- Closes the left wheel well of a robot vacuum from above and holds the sprung wheel arm in place.
- Datum: x from the centreline, y rearward from the centre, z above the floor; mm.
- Well: x 101 to 139, y −61.8 to 41.5, rim at z 32.6. Screws, 2.9: (94, −24), (146, −24), (120, 48.5).
- Arm pivot: y −45.8, z 32.6, on a 28.6 sleeve near x 100 and a 4 pin at x 139 to 143.
- Tyre: 65 across, x 102.5 to 120.5, axle at y 7, z 32.5. Raised gear case: top at z 52.6, x 121.5 to 136.3.
- The arm's horn, 2 thick at x 135.3, swings up through the cover. At 28° of drop its rear edge must stop at y −36.2, z 55.5.
- Spring hook: x 135.3, y 33, z 59.8; 10.7 N forward.
- Drop switch, 13.3 × 5.3 × 6.5, upright: x 127.5, front face y −34.9.
- Two ribs above (x 126.3 and 130.3, y 7, z 55.6) may press with 300 N.
- Cliff sensor's lead, three 1 mm wires: crosses above the spring at y −12, from z 65 up.
- Ceiling: z 70.5, but over the spring post a rib reaches down to z 62.75 and keeps the hook on. 30,000 a year.

One ABS moulding closes the well and forms the upper halves of both arm bearings and both stops. The roof lies at z 55.5 and is 2 mm thick. Only over the tyre does it rise, to a hump that clears the tread by 1.4 mm and stays 2 mm under the ceiling.

The upper stop is a pad 12.5 × 8 mm under the roof, directly below the two ribs. A foot's load therefore goes straight down into the gear case and doesn't bend the roof. The horn runs in a 3 mm slot whose rear end is the lower stop. The slot widens at the front to let the horn's side finger through at assembly.

The spring hooks round a 4 mm post. A buttress behind it reaches z 59, so only 0.8 mm of lever is left below the hook. The switch is pressed into a ribbed pocket 4.5 mm deep and needs no screw.

The model, in build123d:

```python
"""Left wheel cover."""

import math
from functools import cache
from build123d import *

SIDES = (1, -1)  # left, right
DRAFT = 0.6  # degrees, on every hidden wall
WALL = 2
PLAY = 0.25  # between mouldings that move or only meet
CRUSH_D, BITE = 1.2, 0.15  # crush ribs, and how far each stands into what it holds
LEAD = 0.4  # lead-in chamfers
SEAT_L = 4.5  # of a moulded seat
SCREW, SMALL_SCREW = 2.9, 2.2  # ISO 1478 tapping threads
CLEAR = {SCREW: 3.2, SMALL_SCREW: 2.4}
HEIGHT = 76
PLATE_T = 3
TAPE_PROUD = 0.3  # gap under the robot's glass top
PLATE_Z = HEIGHT - PLATE_T
DECK_TOP = PLATE_Z - TAPE_PROUD
DECK_Z = DECK_TOP - 2.2
RIB = 1.6
FORK_W = 7.5
FORK_SLOT = 4
FORK_TOP = DECK_Z - PLAY
MOTOR_PINION, FIRST_WHEEL = (0.5, 10, 0.4), (0.5, 50, -0.4)
SECOND_PINION, SECOND_WHEEL = (0.6, 14, 0.2), (0.6, 49, -0.2)
THIRD_PINION, AXLE_WHEEL = (0.8, 12, 0.3), (0.8, 42, -0.3)
LID_Z = 12.8


def sin(angle):
    return math.sin(math.radians(angle))


def cos(angle):
    return math.cos(math.radians(angle))


def tan(angle):
    return math.tan(math.radians(angle))


def polar(length, angle, start=(0, 0)):
    return start[0] + length * cos(angle), start[1] + length * sin(angle)


def centres(pinion, wheel):
    return pinion[0] * (pinion[1] + wheel[1]) / 2


AXLE_Y = 7
WHEEL_R = 32.5
CASE_X = 121.5
FIRST_LINE, SECOND_LINE, DROP = -30, 10.5, 28  # the train's two directions and the arm's swing
FIRST_AT = polar(centres(MOTOR_PINION, FIRST_WHEEL), FIRST_LINE)
SECOND_AT = polar(centres(SECOND_PINION, SECOND_WHEEL), SECOND_LINE, FIRST_AT)
AXLE_AT = polar(centres(THIRD_PINION, AXLE_WHEEL), SECOND_LINE, SECOND_AT)
PIVOT_Y, PIVOT_Z = AXLE_Y - AXLE_AT[0], WHEEL_R - AXLE_AT[1]
AXLE_LOBE = 18.1
SLEEVE_D = 28.6
PIVOT_PIN = 4
PIVOT_PIN_L = 10
PIVOT_PIN_Z = 11.5
HORN_ANGLE = 104
HORN_W = 7.5
HORN_TIP = 33
FINGER_D = 4
WELL_IN, WELL_OUT, WELL_FRONT, WELL_REAR = 101, 139, -61.8, 41.5
COVER_TOP, COVER_SCREWS = 55.5, [(94, -24), (146, -24), (120, 48.5)]
SPRING_X = CASE_X + LID_Z + WALL / 2
SPRING_POST_Y = 33
SPRING_POST_D = 4
SPRING_POST_TOP = 62.5
SWITCH_W = 5.3
SWITCH_H = 6.5
SWITCH_X = 127.5
PLUNGER_OUT = 2.4
PLUNGER_PRESS = 1.5
COVER_FORKS, COVER_FORK_Z = [(129, -12), (140, -12)], 65  # carry the cliff sensor's lead over the spring
STRUT_X = (126.3, 130.3)
FINGER_AT = polar(HORN_TIP, HORN_ANGLE - DROP, (PIVOT_Y, PIVOT_Z))  # at full drop
SWITCH_Y = FINGER_AT[0] + FINGER_D / 2 + PLUNGER_OUT - PLUNGER_PRESS


def rect(x0, x1, y0, y1, r=0):
    with BuildSketch() as s:
        with Locations(((x0 + x1) / 2, (y0 + y1) / 2)):
            RectangleRounded(abs(x1 - x0), abs(y1 - y0), r) if r else Rectangle(abs(x1 - x0), abs(y1 - y0))
    return s.sketch


def centred(length, width, r=0):
    return rect(-length / 2, length / 2, -width / 2, width / 2, r)


def discs(d, *places):
    with BuildSketch() as s:
        with Locations(*places or [(0, 0)]):
            Circle(d / 2)
    return s.sketch


def outline(*points):
    anticlockwise = sum(a[0] * b[1] - a[1] * b[0] for a, b in zip(points, points[1:] + points[:1])) > 0
    with BuildSketch() as s:
        Polygon(*(points if anticlockwise else points[::-1]), align=None)
    return s.sketch


def belt(*circles):
    """The outline of a band laid anticlockwise round circles (place, radius)."""
    pairs = list(zip(circles, circles[1:] + circles[:1]))
    normals = [math.degrees(math.atan2(b[1] - a[1], b[0] - a[0]) - math.acos((ra - rb) / math.dist(a, b))) for (a, ra), (b, rb) in pairs]
    with BuildSketch() as s:
        with BuildLine():
            for ((a, ra), (b, rb)), before, after in zip(pairs, normals[-1:] + normals, normals):
                ThreePointArc(polar(ra, before, a), polar(ra, before + (after - before) % 360 / 2, a), polar(ra, after, a))
                Line(polar(ra, after, a), polar(rb, after, b))
        make_face()
    return s.sketch


def arch(half, foot, centre=(0, 0)):
    """A half circle on drafted legs that run down (foot < 0) or up (foot > 0) from its centre."""
    way, spread = math.copysign(1, foot), half + abs(foot) * tan(DRAFT)
    a, b, c, d, e = [(centre[0] + x, centre[1] + y) for x, y in ((half, 0), (0, -way * half), (-half, 0), (-spread, foot), (spread, foot))]
    with BuildSketch() as s:
        with BuildLine():
            ThreePointArc(a, b, c)
            Polyline(c, d, e, a)
        make_face()
    return s.sketch


CUT, KEEP = Mode.SUBTRACT, Mode.INTERSECT
ALONG_X = Plane.YZ  # sketch (y, z), extrude along +x


def pad(sketch, z0, z1, draft=DRAFT, mode=Mode.ADD):
    """Extrudes a sketch from z0 to z1; it narrows toward z1."""
    way = math.copysign(1, z1 - z0)
    solids = extrude(sketch, abs(z1 - z0), dir=(0, 0, way), mode=Mode.PRIVATE).solids()
    if draft:
        solids = [s.draft([f for f in s.faces() if abs(f.normal_at().Z) < 0.5], Plane((0, 0, 0), z_dir=(0, 0, way)), draft) for s in solids]
    add([s.moved(Pos(0, 0, z0)) for s in solids], mode=mode)


def pocket(sketch, z0, z1, draft=DRAFT):
    pad(sketch, z0, z1, draft, CUT)


def turned(*profile, mode=Mode.ADD):
    """Revolves a profile of (radius, z) about Z."""
    add(revolve(outline(*profile).moved(Rot(90, 0, 0)), Axis.Z, mode=Mode.PRIVATE), mode=mode)


def peg(d, z0, z1, draft=DRAFT, lead=0.0, mode=Mode.ADD):
    """A round boss, d across at z0, with a lead-in at its tip."""
    r, way = d / 2 - abs(z1 - z0) * tan(draft), math.copysign(1, z1 - z0)
    turned((0, z0), (d / 2, z0), *([(r, z1 - way * lead), (r - lead, z1)] if lead else [(r, z1)]), (0, z1), mode=mode)


def crush_ribs(z0, z1):
    peg(CRUSH_D, z1, z0 - math.copysign(LEAD, z0 - z1), lead=0.3)


def ribbed_pocket(length, width, z0, z1):
    """A seat for a square part, from its mouth at z0, with six crush ribs."""
    out = CRUSH_D / 2 - BITE
    pocket(centred(length + 2 * PLAY, width + 2 * PLAY), z0, z1)
    with Locations(*both((length / 2 + out, 0), *[(length / 3, s * (width / 2 + out)) for s in SIDES])):
        crush_ribs(z0, z1)


def wire_fork(z0, floor):
    """A blade from z0 to just under the ceiling, slotted for leads that pass through it."""
    pad(centred(FORK_W + 2 * (FORK_TOP - z0) * tan(DRAFT), 1.4 + 2 * (FORK_TOP - z0) * tan(DRAFT)), z0, FORK_TOP)
    pocket(centred(FORK_SLOT, 4), FORK_TOP, floor)


def both(*places):
    """Places on the left, and their mirror images on the right."""
    return [(s * p[0], *p[1:]) for s in SIDES for p in places]


def standing(*places):
    return [Location((x, y, 0), turn) for x, y, turn in places]


def well_outline(more=0.0):
    return rect(WELL_IN - more, WELL_OUT + more, WELL_FRONT - more, WELL_REAR + more, 1.2 + more)


def at_well(x, y, more=0, side=1):
    """The place on a wheel well's wall that is nearest to one of its screws."""
    return side * min(max(x, WELL_IN - more), WELL_OUT + more), min(y, WELL_REAR + more)


def horn_stop():
    """Where the horn's rear edge passes the cover's top at full drop."""
    angle = HORN_ANGLE - DROP
    return PIVOT_Y + (COVER_TOP - PIVOT_Z) / tan(angle) + HORN_W / 2 / sin(angle)


def fender(radius, more, top):
    """The hump over the tyre, above this height."""
    lean = radius * tan(1.2)
    with BuildPart() as p:
        with Locations(ALONG_X.location * Pos(AXLE_Y, WHEEL_R)):
            turned((0, WELL_IN - more - 0.2), (radius, WELL_IN - more - 0.2 + lean), (radius, CASE_X + more - lean + 1.3), (0, CASE_X + more + 1.3))
        pad(rect(0, 170, -100, 100), top, HEIGHT, 0, KEEP)
    return p.part


@cache
def cover_room():
    with BuildPart() as p:
        pad(well_outline(0.15), PIVOT_Z, COVER_TOP - WALL)
        add(fender(WHEEL_R + 1.4, -0.4, COVER_TOP - WALL - 1))
        with Locations(ALONG_X):
            pad(arch(SLEEVE_D / 2 + PLAY / 2, -2, (PIVOT_Y, PIVOT_Z)), WELL_IN - 3, WELL_IN + 1, 0)
            pad(arch(PIVOT_PIN / 2 + PLAY / 2, -2, (PIVOT_Y, PIVOT_Z)), WELL_OUT - 1, CASE_X + PIVOT_PIN_Z + PIVOT_PIN_L + 0.3, 0)
    return p.part


@cache
def make_left_wheel_cover():
    """Dust cover of a wheel: it closes the arm's bearings and carries both stops, the spring and the switch"""
    roof, horn_x = COVER_TOP - WALL, SPRING_X
    with BuildPart() as p:
        pad(well_outline(WALL + 0.15), PIVOT_Z, COVER_TOP)
        add(fender(WHEEL_R + 3.4, WALL - 0.4, COVER_TOP - WALL / 2))
        for x, y in COVER_SCREWS:
            pad(belt(((x, y), 3.5), (at_well(x, y), 3.5)), PIVOT_Z, PIVOT_Z + 2.5, 0)
        with Locations((WELL_OUT + 3.2, PIVOT_Y)):
            pad(centred(5.6, 9), PIVOT_Z, PIVOT_Z + 4.5)
        with Locations((SWITCH_X, SWITCH_Y + SWITCH_H / 2)):
            pad(centred(SWITCH_W + 3.6, SWITCH_H + 3.6), COVER_TOP, COVER_TOP + SEAT_L)
            ribbed_pocket(SWITCH_W, SWITCH_H, COVER_TOP + SEAT_L, COVER_TOP)
        with Locations((horn_x, SPRING_POST_Y)):
            peg(SPRING_POST_D + 0.1, COVER_TOP, SPRING_POST_TOP, lead=LEAD)
            pad(rect(-RIB / 2, RIB / 2, 0, WELL_REAR + 1 - SPRING_POST_Y), COVER_TOP, COVER_TOP + 3.5)  # buttress under the spring's hook
        with Locations(*standing(*[(x, y, 90) for x, y in COVER_FORKS])):
            wire_fork(COVER_TOP, COVER_FORK_Z)
        add(cover_room(), mode=CUT)
        pad(rect(STRUT_X[0] - 1.5, horn_x + 2, AXLE_Y - 4, AXLE_Y + 4), roof, WHEEL_R + AXLE_LOBE + WALL, 0)  # upper stop, over the gear case and under the two ribs above
        pocket(rect(SWITCH_X - 3, horn_x + 1.5, WELL_FRONT + 3, PIVOT_Y - 3) + rect(horn_x - 1.5, horn_x + 1.5, WELL_FRONT + 3, horn_stop()), roof, COVER_TOP, 0)
        pocket(discs(CLEAR[SCREW], *COVER_SCREWS), PIVOT_Z, PIVOT_Z + 2.5, 0)
    return p.part


result = make_left_wheel_cover()
```
